Design the rear end of our axial piston pump's case, 3,000 a year. It carries oil between valve plate and hoses at 280 bar (peaks 350), takes 23 kN of barrel thrust and holds the rear bearing. Oil reaches 80 °C.

From the front face on the shaft's axis (X pressure side, Y up, Z rearward, mm):
- Housing: 158 rim; M10 screws at radius 64, 45° to X; two 6 mm dowels at X±65, Y8.
- Valve plate: 6 mm wide arcs at radius 30, −63.5 to 70.5° and opposite; 3 pin, Y−37.3.
- Bearing cup: 42, seated 9 deep.
- Piston guides: M12×1.5 at Y±53; upper fed from control, lower from outlet.
- Compensator: base Y78; outlet, control, case ports at X−10.5, 0, 10.5, Z22; M6 at X±16, Z5.5 and 38.5; 3 pin, Z32.
- Hoses: SAE code 61, 3/4 in at X80, 1 1/4 in at X−80, Z28.
- Gear pump: SAE A pad, Z68; 25 coupling.

The block must turn two curved valve ports into two side ports and leave its back free for a gear pump. Curved ways can't be drilled, so I cast the block in sand with cores. They form ways 8 mm wide, from 5 to 40 mm behind the front face. The first 5 mm is milled to 6 mm wide, to match the valve plate.

The walls of the pressure way are in tension at up to 350 bar, so I use ductile iron rather than grey. The hub leaves 14 mm of iron outside the ways, and 5 mm remains between them and the bearing seat.

The control drillings are straight and start from outside, where a drill can reach. The long one from the compensator's outlet port begins in a 5 mm hole with a flat floor, so that the 4 mm drill doesn't wander. The one to the lower guide is closed with an M8×1 plug.

Behind the bearing cup, a 37 mm bore leaves room for the cage and for a puller's claws.

The model, in FreeCAD:

```python
"""Port block. Z starts at the pump's mounting face, so the block's front face is at Z = 136 (JOINT_Z)."""

import FreeCAD as App
import Part
from FreeCAD import Vector
from math import acos, cos, degrees, radians, sin, tan

DRAFT = 1.5


def polar(radius, angle):
    return Vector(radius * cos(radians(angle)), radius * sin(radians(angle)), 0)


def corners(x, y):
    return [(x, y), (-x, y), (-x, -y), (x, -y)]


FLANGE_R = 63
EAR_ARC = 10
EAR_CORNER = 8
FLANGE_TURN = 45
RIM_R = 79
JOINT_Z = 136
SCREW_R = 64
DOWELS, DOWEL_D, DOWEL_L, DOWEL_PLAY = [(65, 8), (-65, 8)], 6, 12, 0.05
GROOVE_W = 2.5
GROOVE_H = 1.55
LEAD_IN = 0.5
REAR_BEARING = (20, 42, 15, 15, 12)
REAR_Z = 145
REAR_SEAT_D = REAR_BEARING[1] - 0.03
REAR_CAGE_D = 37
CAGE_H = 3
PITCH_R = 30
KIDNEY_W = 6
VALVE_PIN_D = 3
VALVE_PIN_L = 10
VALVE_PIN_Y = -37.3
VALVE_PIN_PROUD = 2.5
PORT_START = -63.5
PORT_STOP = 70.5
PORT_ARCS = [(PORT_START + a, PORT_STOP + a) for a in (0, 180)]
SERVO_Y = 53
FEED_D = 5
STUB_D, STUB_PITCH, STUB_L, STUB_HOLE = 12, 1.5, 15, 18.5  # the piston guides' studs, set with thread lock; a hexagon on each guide seals on the block's lapped front face
DISC_Z, HUB_R, REAR_FLANGE_Z, BACK_Z, REAR_EAR_R, NOTCH = 146, 48, 192, 204, 84, 36
PORT_X, PORT_Z, PORT_END, PORT_THREAD = 80, 164, 26, 17
PORTS = {"pressure": (1, 19, (47.6, 22.2), 66, 44), "suction": (-1, 32, (58.7, 30.2), 80, 52)}
PASSAGE_W, MOUTH_Z, PASSAGE_Z = 8, 141, 176
PAD_W, PAD_Y, PAD_BACK, LUG_R = 59, 78, 180, 19
DRIVE_BORE, REAR_PILOT_D, REAR_PILOT_H, REAR_SPAN, COVER_RING = 32, 82.6, 8, 106.4, 87  # SAE J744 A
REAR_THREAD = 13
SCREW_SEAT, SCREW_SPOT_D, SMALL_CORD, SMALL_GROOVE_H = 144, 18, 1.5, 1.15
SPOOL_Z = 158
POSTS = corners(16, 16.5)
PORT_STEP = 10.5
PILOT_HOLE = 4
PLUG_L = 8
KEY_PIN_Z, KEY_PIN_PROUD = 10, 4  # a pin lets the compensator seat one way only
SCREWS = [polar(SCREW_R, FLANGE_TURN + 90 * k) for k in range(4)]
BIAS_MOUTH = Vector(0, -SERVO_Y, 171) - polar(LUG_R, 60)
DRILLINGS = {
    "outlet to compensator": (Vector(-PORT_STEP, PAD_Y, SPOOL_Z), Vector(13.5, 28.5, 172), PILOT_HOLE),
    "compensator to control piston": (Vector(0, PAD_Y, SPOOL_Z), Vector(0, SERVO_Y + 1, 153), PILOT_HOLE),
    "outlet to bias piston": (BIAS_MOUTH, BIAS_MOUTH + polar(50, 60), PILOT_HOLE)}
TANK_Y, START_D, START_L = 60, 5, 10  # the long drilling starts from a wider hole with a flat floor


def trace(curves, z=0):
    wire = Part.Wire([curve.toShape() for curve in curves])
    return wire.translated(Vector(0, 0, z))


def prism(wire, height):
    return Part.Face(wire).extrude(Vector(0, 0, height))


def slot(start, end, width, z):
    """Outline of a straight slot between two arc centres."""
    way = (end - start).normalize() * (width / 2)
    side = Vector(-way.y, way.x, 0)
    return trace([
        Part.LineSegment(start - side, end - side),
        Part.Arc(end - side, end + way, end + side),
        Part.LineSegment(end + side, start + side),
        Part.Arc(start + side, start - way, start - side)], z)


def round_bar(d, z0, z1):
    return Part.makeCylinder(d / 2, z1 - z0, Vector(0, 0, z0))


def holes(mouths, along, d, depth, thread=0, thread_depth=0):
    """Holes along one way; a tapped length is drawn at the thread's size."""
    tools = [Part.makeCylinder(d / 2, depth, mouth, along) for mouth in mouths]
    if thread:
        tools += [Part.makeCylinder(thread / 2, thread_depth, mouth, along) for mouth in mouths]
    return tools


def tapped(mouths, along, d, pitch, depth):
    return holes(mouths, along, d - pitch, depth + 3.5 * pitch, d, depth)


def cones(mouths, along, d, narrowing, depth):
    """Tapered mouths that close to d; narrowing is on the radius."""
    return [Part.makeCone(d / 2 + narrowing, d / 2, depth, mouth, along) for mouth in mouths]


def lead_in(mouths, along, d, depth=2 * LEAD_IN):
    return cones(mouths, along, d, depth * tan(radians(30)), depth)


def kidneys(arcs, width, z0, z1):
    """Curved slots on the pistons' circle, each from one angle to another."""
    inner, outer = PITCH_R - width / 2, PITCH_R + width / 2
    slots = []
    for start, end in arcs:
        middle = (start + end) / 2
        outline = trace([
            Part.Arc(polar(outer, start), polar(outer, middle), polar(outer, end)),
            Part.Arc(polar(outer, end), polar(PITCH_R, end) + polar(width / 2, end + 90), polar(inner, end)),
            Part.Arc(polar(inner, end), polar(inner, middle), polar(inner, start)),
            Part.Arc(polar(inner, start), polar(PITCH_R, start) + polar(width / 2, start - 90), polar(outer, start))], z0)
        slots.append(prism(outline, z1 - z0))
    return slots


def half_oval(ear, inset, z):
    """Outline of half a two-bolt flange, its ear along X."""
    lean = EAR_ARC + degrees(acos((FLANGE_R - EAR_CORNER) / (ear - EAR_CORNER)))
    body, round_r = FLANGE_R - inset, EAR_CORNER - inset
    centre = polar(ear - EAR_CORNER, EAR_ARC)
    upper = [
        polar(body, 90), polar(body, (90 + lean) / 2), polar(body, lean),
        centre + polar(round_r, lean), centre + polar(round_r, (lean + EAR_ARC) / 2), centre + polar(round_r, EAR_ARC)]
    lower = [Vector(p.x, -p.y, 0) for p in upper]
    return trace([
        Part.Arc(upper[0], upper[1], upper[2]),
        Part.LineSegment(upper[2], upper[3]),
        Part.Arc(upper[3], upper[4], upper[5]),
        Part.Arc(upper[5], Vector(ear - inset, 0, 0), lower[5]),
        Part.Arc(lower[5], lower[4], lower[3]),
        Part.LineSegment(lower[3], lower[2]),
        Part.Arc(lower[2], lower[1], lower[0]),
        Part.LineSegment(lower[0], upper[0])], z)


def notch(inset, z):
    """Outline of the room for a screw, rounded at its inner corner."""
    near, centre, far = NOTCH - inset, NOTCH + 6, NOTCH + 40
    a, b = Vector(near, centre, 0), Vector(centre, near, 0)
    c, d, e = Vector(far, near, 0), Vector(far, far, 0), Vector(near, far, 0)
    return trace([
        Part.Arc(a, Vector(centre, centre, 0) + polar(6 + inset, 225), b),
        Part.LineSegment(b, c),
        Part.LineSegment(c, d),
        Part.LineSegment(d, e),
        Part.LineSegment(e, a)], z)


def rear_flange():
    inset = (BACK_Z - REAR_FLANGE_Z) * tan(radians(DRAFT))
    half = Part.makeLoft([half_oval(REAR_EAR_R, 0, REAR_FLANGE_Z), half_oval(REAR_EAR_R, inset, BACK_Z)], True, True)
    room = Part.makeLoft([notch(0, REAR_FLANGE_Z), notch(inset, BACK_Z)], True, True)
    axis = Vector(0, 0, 1)
    flange = half.rotated(Vector(), axis, -FLANGE_TURN).fuse(half.rotated(Vector(), axis, 180 - FLANGE_TURN))
    for turn in (0, 180):
        flange = flange.cut(room.rotated(Vector(), axis, turn))
    return flange.removeSplitter()


def port_block_casting():
    disc = round_bar(2 * RIM_R, JOINT_Z, DISC_Z)
    disc = disc.makeFillet(2, [e for e in disc.Edges if e.CenterOfMass.z > DISC_Z - 0.01])
    hub = round_bar(2 * HUB_R, DISC_Z, REAR_FLANGE_Z)
    bosses = slot(Vector(-REAR_SPAN / 2, 0, 0), Vector(REAR_SPAN / 2, 0, 0), 19, DISC_Z)
    hub = hub.fuse(prism(bosses, REAR_FLANGE_Z - DISC_Z)).removeSplitter()
    hub = hub.makeFillet(5, [e for e in hub.Edges if e.BoundBox.ZLength > 1 and abs(e.CenterOfMass.x) < HUB_R - 0.1])
    casting = disc.fuse(hub).removeSplitter()
    casting = casting.makeFillet(3, [
        e for e in casting.Edges if abs(e.CenterOfMass.z - DISC_Z) < 0.01 and e.BoundBox.XLength < 2 * HUB_R])
    # Compensator pad above, lug for the bias guide below
    features = [
        Part.makeBox(PAD_W, PAD_Y, PAD_BACK - JOINT_Z, Vector(-PAD_W / 2, 0, JOINT_Z)),
        prism(slot(Vector(0, 0, 0), Vector(0, -SERVO_Y, 0), 2 * LUG_R, JOINT_Z), PAD_BACK - JOINT_Z)]
    for side, _, _, height, width in PORTS.values():
        end, middle = corners(height / 2, width / 2 - 6), corners(height / 6, width / 2)
        outline = [end[0], *middle[:2], *end[1:3], *middle[2:], end[3], end[0]]
        pad = Part.Face(Part.makePolygon([Vector(0, y, PORT_Z + z) for y, z in outline]))
        pad = pad.extrude(Vector(side * PORT_X, 0, 0))
        features.append(pad.makeFillet(4, [e for e in pad.Edges if e.BoundBox.XLength > 1]))
    # Through-drive flange, notched for two of the screws
    features.append(rear_flange())
    for feature in features:
        casting = casting.fuse(feature).removeSplitter()
    return casting


def port_bolts(name):
    side, _, (high, wide), _, _ = PORTS[name]
    return [Vector(side * PORT_X, y, PORT_Z + z) for y, z in corners(high / 2, wide / 2)]


up, down, inward = Vector(0, 0, 1), Vector(0, 0, -1), Vector(0, -1, 0)
block = port_block_casting()
block = block.cut(Part.makeBox(2 * RIM_R, 10, BACK_Z - JOINT_Z, Vector(-RIM_R, PAD_Y, JOINT_Z))).removeSplitter()

# Oil ways from the valve plate to both ports: milled mouths over cored passages
cuts = kidneys(PORT_ARCS, KIDNEY_W, JOINT_Z, MOUTH_Z + 1)
cuts += kidneys(PORT_ARCS, PASSAGE_W, MOUTH_Z, PASSAGE_Z)
for name, (side, bore, *_) in PORTS.items():
    cuts += holes([Vector(side * PORT_X, 0, PORT_Z)], Vector(-side, 0, 0), bore, PORT_X - PORT_END)
    cuts += tapped(port_bolts(name), Vector(-side, 0, 0), 10, 1.5, PORT_THREAD)

# Bearing seat and through drive
cuts.append(round_bar(REAR_SEAT_D, JOINT_Z, REAR_Z))
cuts += lead_in([Vector(0, 0, JOINT_Z)], up, REAR_SEAT_D)
cuts.append(round_bar(REAR_CAGE_D, REAR_Z, REAR_Z + CAGE_H))
cuts.append(round_bar(DRIVE_BORE, JOINT_Z, BACK_Z))
cuts.append(round_bar(REAR_PILOT_D, BACK_Z - REAR_PILOT_H, BACK_Z))
groove = round_bar(COVER_RING + 2 * GROOVE_W, BACK_Z - GROOVE_H, BACK_Z)
cuts.append(groove.cut(round_bar(COVER_RING, BACK_Z - GROOVE_H, BACK_Z)))
cuts += tapped([Vector(s * REAR_SPAN / 2, 0, BACK_Z) for s in (1, -1)], down, 10, 1.5, REAR_THREAD)

# Screws with their O-ring seats, dowels and the valve plate's pin
cuts += holes([Vector(p.x, p.y, JOINT_Z) for p in SCREWS], up, 11, DISC_Z - JOINT_Z)
cuts += holes([Vector(p.x, p.y, JOINT_Z) for p in SCREWS], up, 12 + 2 * SMALL_CORD, SMALL_GROOVE_H)
cuts += holes([Vector(p.x, p.y, SCREW_SEAT) for p in SCREWS], up, SCREW_SPOT_D, BACK_Z - SCREW_SEAT)
cuts += holes([Vector(x, y, JOINT_Z) for x, y in DOWELS], up, DOWEL_D + DOWEL_PLAY, DOWEL_L / 2 + 1)
cuts += holes([Vector(0, VALVE_PIN_Y, JOINT_Z)], up, VALVE_PIN_D, VALVE_PIN_L - VALVE_PIN_PROUD)

# Control circuit
cuts += holes([Vector(0, s * SERVO_Y, JOINT_Z) for s in (1, -1)], up, STUB_D - STUB_PITCH, STUB_HOLE, STUB_D, STUB_L + 1)
cuts += holes([Vector(0, -SERVO_Y, JOINT_Z)], up, FEED_D, BIAS_MOUTH.z + 2 - JOINT_Z)
for mouth, end, d in DRILLINGS.values():
    way = (end - mouth).normalize()
    cuts += holes([mouth - way * 2], way, d, (end - mouth).Length + 2)
mouth, end, _ = DRILLINGS["outlet to compensator"]
way = (end - mouth).normalize()
cuts += holes([mouth - way * 2], way, START_D, START_L + 2)
cuts += tapped([BIAS_MOUTH], polar(1, 60), 8, 1, PLUG_L + 2)
cuts += holes([Vector(PORT_STEP, PAD_Y, SPOOL_Z)], inward, PILOT_HOLE, PAD_Y - TANK_Y + 2)
cuts += holes([Vector(PORT_STEP, TANK_Y, JOINT_Z)], up, PILOT_HOLE, SPOOL_Z - JOINT_Z + 2)
cuts += tapped([Vector(x, PAD_Y, SPOOL_Z + z) for x, z in POSTS], inward, 6, 1, 12)
cuts += holes([Vector(0, PAD_Y, SPOOL_Z + KEY_PIN_Z)], inward, VALVE_PIN_D, VALVE_PIN_L - KEY_PIN_PROUD)

for tool in cuts:
    block = block.cut(tool)

result = block.removeSplitter()
Part.show(result)
```
